Wanted: the winding for a contactor's DC magnet, in a cabinet that switches an inverter between grid and generator.

- It must give 3,100 ampere-turns to pull the magnet in. A driver on a 24 V supply feeds it 6.6 A for 0.2 s, then 1.3 A for as long as the contactor stays closed, which can be months.
- Full pull-in current must still flow from 24 V when the winding is at 90 °C.
- It sits on a plastic barrel of 33.4 x 39 mm with 1.5 mm corners, between flanges 34.5 mm apart.
- Insulation 0.5 mm thick lies against both flanges and round the outside.
- The legs of the iron core stand 56 mm apart on either side of the barrel's 33.4 mm width. Along the other axis 62 mm are free.
- The contactor shakes it at every closing. Room air is -20 to +50 °C.
- 1,000 a year.

At 6.6 A, 3,100 ampere-turns take 470 turns. The wire then has to be thick enough for 24 V. With 0.8 mm copper wire and a mean turn of 174 mm, the length is 82 m and the resistance 0.0172 x 82 / 0.503 = 2.8 Ω. It rises to 24 / 6.6 = 3.6 Ω only near 95 °C, so a warm coil still gets its full current. Holding costs 1.3² x 2.8 = 4.7 W in a coil at 20 °C, and 1.3² x 3.57 = 6.0 W in one at 90 °C.

The winding is 33.5 mm high, which leaves 0.5 mm for the insulation at each flange. It is built up 10 mm thick, to 53.4 x 59 mm outside. The copper fills 470 x 0.503 / 335 = 71% of that section, which takes neat layers rather than a random fill. With its insulation it is 54.4 mm wide and clears the core's legs by 0.8 mm a side.

It is wound directly on its barrel and then impregnated. The resin locks the turns against the contactor's blows and carries their heat outward.

The part in CadQuery (millimetres):

```python
"""Coil."""

import cadquery as cq

CORE_W = 84
CORE_STACK = 32
TONGUE = CORE_W / 3
BOBBIN_H = 39.5
BOBBIN_WALL = 1.5
BOBBIN_PLAY = (1.2, 2)  # a side, across and along the core's stack of sheets: room for the magnet's moving leg, which slides inside the barrel
BOBBIN_BORE = (TONGUE + 2 * BOBBIN_PLAY[0], CORE_STACK + 2 * BOBBIN_PLAY[1])
BOBBIN_FLANGE = 2.5
TUBE = [size + 2 * BOBBIN_WALL for size in BOBBIN_BORE]
COIL_BUILD = 10
WRAP_T = 0.5
COIL_H = BOBBIN_H - 2 * (BOBBIN_FLANGE + WRAP_T)


def winding_layers(inner, outer, height):
    """What lies on the bobbin's barrel between two builds."""
    outside, inside = [
        cq.Workplane("XY")
        .rect(*[size + 2 * build for size in TUBE])
        .extrude(height)
        .edges("|Z")
        .fillet(BOBBIN_WALL + build)
        for build in (outer, inner)
    ]
    return outside.cut(inside)


coil = winding_layers(0, COIL_BUILD, COIL_H)

result = coil
```
